The lifting cylinder of a drum handler stands on a cross pin just in front of the mast. Two identical pieces, one on each side of the mast, carry that pin.

1. The mast is an upright tube, 50.8 mm wide and 76.2 mm deep, with flat sides and corners rounded to 8 mm.
2. The pin's axis is level, runs across the machine and lies 37 mm ahead of the mast's front face. The pin measures 18.9 mm.
3. The cylinder's eye, 46 mm wide, swings between the two pieces, so the gap must stay as wide as the mast.
4. The pin leaves 68.4 mm between its head and its washer for the mast's width and both pieces.
5. Each piece takes 10.6 kN, pushing down and back toward the mast at 20 degrees from vertical.
6. Needed: 400 a year, for indoor use.

Each piece is a short cantilever off the mast's side. The downward part of the load is 10.6 × cos 20° = 10 kN, and it acts 37 mm ahead of the mast. The mast's side is flat only from 8 mm behind its front face, so the lever is 45 mm and the root sees about 450 N m.

Flat plate does this. The pin allows (68.4 − 50.8) / 2 = 8.8 mm for each piece, so I take 8 mm plate. At 44 mm deep, the root carries about 174 MPa in bending, which suits S355.

The plate runs back 112.5 mm from the pin, across practically the whole depth of the mast. That gives long weld seams to carry the moment. The front is a 22 mm radius about the pin, which leaves 12.5 mm of metal round the hole.

The outline is laser cut. The hole is reamed to 19 mm, because a cut edge is too rough for a pin that turns under load.

The part in OpenSCAD (millimetres):

```openscad
// Mast lug.

$fn = 96;

TUBE_H = 75;
PLATE_T = 8;
PIN_HOLE = 19;
MAST_X = 280;
FOOT_PIN_X = 355;

reach = FOOT_PIN_X - MAST_X + TUBE_H / 2;
r = 22;

linear_extrude(height = PLATE_T)
    difference() {
        union() {
            translate([-reach, -r]) square([reach, 2 * r]);
            circle(r = r);
        }
        circle(d = PIN_HOLE);
    }
```
